Under a 60 mm wide machine plate hang a valve, a sensor and a rotary air fitting. They need a cover against loose wire ends. The datum is the swivel axis at the plate's underside; y points to the plate's end at y = 30.

1. Four posts with M5 threads in their ends reach 40 mm down, at (±20, 21) and (±20, -49).
2. The parts inside reach 37 mm down and forward to y = -65.
3. Two thin leads and a 6 mm tube leave towards -y, within 10 mm of the middle. Their first clip begins at y = -85.
4. The valve blows its exhaust air into the covered space.
5. The cover must come off downwards without disconnecting anything.
6. It carries no load. 60 a year.

With no load, a sheet box is enough: 1.5 mm S235, laser-cut, bent and powder coated. At 60 a year it needs no tool of its own.

The box is 60 mm wide, like the plate, and 101 mm long, from y = -71 to 30. Its floor rests against the posts' ends, and its walls are 41.5 mm high, so they just reach the plate. That leaves 3 mm under the lowest part inside.

The back wall is bent up from the floor. The front is two flanges bent in from the side walls, with a 20 mm gap between them. Leads and tube lie in this gap, which is open at the top, so the hood drops away from them. The exhaust leaves by the gap and a Ø7 vent.

Small reliefs at the corners keep the bends from tearing into each other.

CAD program (CadQuery, mm):

```python
"""Hood. Sheet box over valve, sensor and rotary elbow. z = 0 is its underside."""

import cadquery as cq

CLEAR = {2: 2.4, 3: 3.4, 4: 4.5, 5: 5.5, 6: 6.6, 8: 9}  # ISO 273 medium

PLATE_W = 60
PLATE_END = 30
POSTS = [(x, y) for x in (-20, 20) for y in (21, -49)]
SHEET_T, SHEET_R = 1.5, 1.2  # the hood's sheet and its inner bend radius
POST_L = 40
HOOD_FRONT, HOOD_H, HOOD_OPENING, HOOD_RELIEF = -71, POST_L + SHEET_T, 20, 0.5
HOOD_VENT = (18, HOOD_H - 16, 7)  # x, z, diameter


def slab(xs, ys, zs):
    size = [abs(b - a) for a, b in (xs, ys, zs)]
    return cq.Workplane(origin=(min(xs), min(ys), min(zs))).box(*size, centered=False)


half, bend = PLATE_W / 2, SHEET_R + SHEET_T
y0, y1 = HOOD_FRONT + bend, PLATE_END - bend
wall_foot = bend + HOOD_RELIEF

# floor and side walls
hood = (
    slab((-half, half), (y0 + HOOD_RELIEF, y1 - HOOD_RELIEF), (0, HOOD_H))
    .edges("|Y and <Z").fillet(bend)
    .faces("|Y or >Z").shell(-SHEET_T)
)
hood = hood.union(slab((wall_foot - half, half - wall_foot), (HOOD_FRONT, 0), (0, SHEET_T)))
for side in (1, -1):
    hood = hood.union(slab((side * half, side * (half - SHEET_T)), (0, PLATE_END), (wall_foot, HOOD_H)))

# front flanges, bent in from the side walls
flanges = (
    slab((-half, half), (HOOD_FRONT, HOOD_FRONT + half), (wall_foot, HOOD_H))
    .edges("|Z and <Y").fillet(bend)
    .faces("|Z or >Y").shell(-SHEET_T)
    .cut(slab((-HOOD_OPENING / 2, HOOD_OPENING / 2), (HOOD_FRONT, HOOD_FRONT + half), (0, HOOD_H)))
)

# back wall, bent up from the floor
back = (
    slab((wall_foot - half, half - wall_foot), (0, PLATE_END), (0, HOOD_H))
    .edges("|X and >Y and <Z").fillet(bend)
    .faces("|X or >Z or <Y").shell(-SHEET_T)
)

vent = (
    cq.Workplane("XZ", origin=(HOOD_VENT[0], HOOD_FRONT, HOOD_VENT[1]))
    .circle(HOOD_VENT[2] / 2)
    .extrude(-SHEET_T)
)
screws = cq.Workplane().pushPoints(POSTS).circle(CLEAR[5] / 2).extrude(SHEET_T)

result = hood.union(flanges).union(back).cut(vent).cut(screws)
```
